- Front wall, head and roof of a robot's cabinet; 300 a year.
- Datum: the centreline and the body's middle, y forward; z from the floor.
- Side walls: inner faces at x = ±182.8 mm. Their edge runs through y, z = (288, 380), (288, 991), (316, 1,059), (271, 1,170) and back to the rear wall's inside at −286.8.
- Upper slope, centred: a touch screen from outside, glass 198 x 113 mm, body 167 x 97 mm, sealed under the glass. Loudspeakers, cone 46 mm, sit behind at x = ±140 mm.
- Lower slope, centred: a code reader's 56 x 45 mm window.
- Roof: a camera housing at y = 92 mm, three M3 screws from inside on a 48 mm circle, camera lead through the middle, between two M3 screw heads that stand below the housing on a 24 mm circle; an M12 key barrel at (−105, 214); four microphones on a 44 mm circle at y = 205 mm.
- Wiped daily; no visible joints across the front.

Separate front, head and roof panels would put at least two welds across the most visible faces. I make them one strip of 1.2 mm DC01, about 1.36 m long and 365.6 mm wide, with three bends. It fits between the side walls and is welded along their edges.

All openings are laser cut while the strip is flat. The screen's is 168 x 98 mm, which gives its body 0.5 mm of play all round. The glass then laps the steel by 15 mm at the sides and 7.5 mm above and below, enough for a sealing gasket.

Each loudspeaker has 109 holes of 2.2 mm within a 54 mm circle: the cone is heard, but a finger can't reach it. Four 2 mm holes serve the microphones. The camera housing gets a 36 mm hole inside its screw circle, which clears the two screw heads in the middle (29.7 mm across), and the key barrel a 12.2 mm hole.

The roof's rear corners are rounded to 6.8 mm, to fit inside the wall's bends. The strip is powder coated with the welded cabinet.

CAD program (CadQuery, mm):

```python
"""Hood. Front wall, head and roof in one strip."""

import math
import cadquery as cq

SKIN = 1.2  # the strip's thickness, and the inside radius of its three bends
CLEAR = {3: 3.4, 4: 4.5, 6: 6.6}  # clearance holes
SIDE, END, ROOF = 184, 288, 1170  # half width, half length, height
SIDE_IN, END_IN = SIDE - SKIN, END - SKIN
SEAM_Z = 380
REAR_R = 8
CHIN, NOSE, BROW = (END, 991), (316, 1059), (271, ROOF)  # the head's profile, y and z
SCREEN = (167, 97)
GRILLE_X, GRILLE_HOLE, GRILLE_STEP, GRILLE_RINGS = 140, 2.2, 4.3, (6, 12, 18, 24, 30, 18)
READER_WINDOW = (56, 45)
TURRET_Y = 92
TURRET_PCD = 48
ROOF_HOLE = 36
RELEASE_AT = (-105, 214)
RELEASE_HOLE = 12.2
MIC_Y, MIC_R, MIC_HOLE = 205, 22, 2
LEFT = (-1, 0, 0)


def facet(low, high):
    """The outer face of the head between two points of its profile: y runs up the slope, z outward."""
    return cq.Plane((0, (low[0] + high[0]) / 2, (low[1] + high[1]) / 2), LEFT, (0, high[1] - low[1], low[0] - high[0]))


FACE, JAW = facet(NOSE, BROW), facet(CHIN, NOSE)


def ring(diameter, count, start=0, x=0, y=0):
    turns = [math.radians(start + 360 * k / count) for k in range(count)]
    return [(x + diameter / 2 * math.cos(a), y + diameter / 2 * math.sin(a)) for a in turns]


def folded(points, t, half_width):
    """A folded sheet: the points (y, z) run along one face, the metal lies to their left, t is also the inside radius."""
    face = [cq.Vector(*p) for p in points]
    ways = [(b - a).normalized() for a, b in zip(face, face[1:])]
    lefts = [cq.Vector(-w.y, w.x) for w in ways]
    shifts = [lefts[0], *((a + b) * (1 / (1 + a.dot(b))) for a, b in zip(lefts, lefts[1:])), lefts[-1]]
    back = [p + s * t for p, s in zip(face, shifts)]
    sheet = (
        cq.Workplane("YZ", origin=(-half_width, 0, 0))
        .polyline([*face, *back[::-1]])
        .close()
        .extrude(2 * half_width)
    )
    for k in range(1, len(face) - 1):
        outer, inner = (face[k], back[k]) if ways[k - 1].cross(ways[k]).z > 0 else (back[k], face[k])
        for corner, radius in ((outer, 2 * t), (inner, t)):
            bend = cq.selectors.NearestToPointSelector((0, corner.x, corner.y))
            sheet = sheet.edges("|X").edges(bend).fillet(radius)
    return sheet


def window(plane, width, height, r):
    outline = cq.Sketch().rect(width, height).vertices().fillet(r)
    return cq.Workplane(plane).placeSketch(outline).extrude(2 * SKIN, both=True)


def holes(points, d, plane):
    return cq.Workplane(plane).pushPoints(points).circle(d / 2)


top = cq.Plane((0, 0, ROOF), (1, 0, 0), (0, 0, 1))
grille = [
    point
    for x in (-GRILLE_X, GRILLE_X)
    for point in [(x, 0), *(p for k, count in enumerate(GRILLE_RINGS, 1) for p in ring(2 * k * GRILLE_STEP, count, x=x))]
]

hood = folded([(END, SEAM_Z), CHIN, NOSE, BROW, (-END_IN, ROOF)], SKIN, SIDE_IN)
hood = hood.edges("|Z").edges("<Y").fillet(REAR_R - SKIN)
hood = hood.cut(window(FACE, SCREEN[0] + 1, SCREEN[1] + 1, 2))
hood = hood.cut(holes(grille, GRILLE_HOLE, FACE).extrude(2 * SKIN, both=True))
hood = hood.cut(window(JAW, *READER_WINDOW, 1))
for points, d in (
    ([(0, TURRET_Y)], ROOF_HOLE),
    (ring(TURRET_PCD, 3, 90, y=TURRET_Y), CLEAR[3]),
    ([RELEASE_AT], RELEASE_HOLE),
    (ring(2 * MIC_R, 4, y=MIC_Y), MIC_HOLE),
):
    hood = hood.cut(holes(points, d, top).extrude(-SKIN))

result = hood
```
